Each outer corner of a drone remote's face has a small round key, which works a switch on the board below. Heights count from the board. The switch's body is 1.0 mm high and 5.2 mm square; its soft plunger ends at 2.05 mm and gives way by 0.5 mm. The face has a hole of 7.3 mm. Its upper surface slopes, from 5.9 mm on one side of the hole to 4.7 mm on the other. Under the hole lies a ledge at 3.1 mm, and below it a round room 8.9 mm wide. The key is laid in from behind, must stay in when the remote is turned over, and must be easy to find by touch. A thumb presses with 3 N, or 20 N by mistake. Plan for 1,000,000 a year.

A plain round shape suits the round hole, so the key may sit at any angle. It is moulded in ABS.

The shaft is 7.0 mm across, with 0.15 mm of play all round. Its top stands at 6.4 mm, so it is 0.5 mm proud on the high side of the slope and 1.7 mm on the low side. Pressed fully, it is still level with the high side. A slight dome and a 0.5 mm edge radius make it pleasant to find.

A flange of 8.6 mm lies 0.05 mm under the ledge and keeps the key in. Its lower face is at 2.1 mm, which stays clear of the switch's body even when pressed.

Inside, the key is hollow, with a side wall of 1.1 mm and a top of 1.4 mm, so that the surface sinks little as it cools. A central stem, 2 mm across, ends at 2.0 mm and just rests in the plunger. The plunger can lift the key by 0.05 mm, but that only brings the flange to the ledge and does not press it there, so with tolerances some keys will rattle a little. Before the mould is made, the stem must become 0.15 mm longer, to end at 1.85 mm; that keeps the key pressed up, and leaves 0.35 mm of travel. At 20 N the stem sees about 6 MPa. It is thicker than the top it joins, so a faint sink may show above it; a matt texture in the mould hides that.

The part in CadQuery (millimetres):

```python
"""Corner button. Its heights count from a plane 0.8 above the board."""

import cadquery as cq

BUTTON_TRAVEL = 0.5
CORNER_KEY_D = 7
CORNER_KEY_TOP = 5.6
CORNER_KEY_SEAT = 2.3
KEY_SWITCH = (5.2, 5.2, 1)
RADIO_BOARD_TOP = -0.8

SWITCH_TOP = RADIO_BOARD_TOP + KEY_SWITCH[2] + 2 * BUTTON_TRAVEL

r, flange = CORNER_KEY_D / 2, CORNER_KEY_SEAT - 0.05
outline = (
    cq.Sketch()
    .polygon([
        (0, CORNER_KEY_TOP),
        (r - 0.05, CORNER_KEY_TOP - 0.15),
        (r, flange),
        (r + 0.8, flange),
        (r + 0.8, SWITCH_TOP + 0.1),
        (r - 1.1, SWITCH_TOP + 0.1),
        (r - 1.15, CORNER_KEY_TOP - 1.4),
        (1.05, CORNER_KEY_TOP - 1.4),
        (1, SWITCH_TOP),
        (0, SWITCH_TOP),
        (0, CORNER_KEY_TOP),
    ])
    .vertices(cq.selectors.NearestToPointSelector((r - 0.05, CORNER_KEY_TOP - 0.15, 0)))
    .fillet(0.5)
    .reset()
)
key = cq.Workplane("XZ").placeSketch(outline).revolve(360, (0, 0, 0), (0, 1, 0))

result = key
```
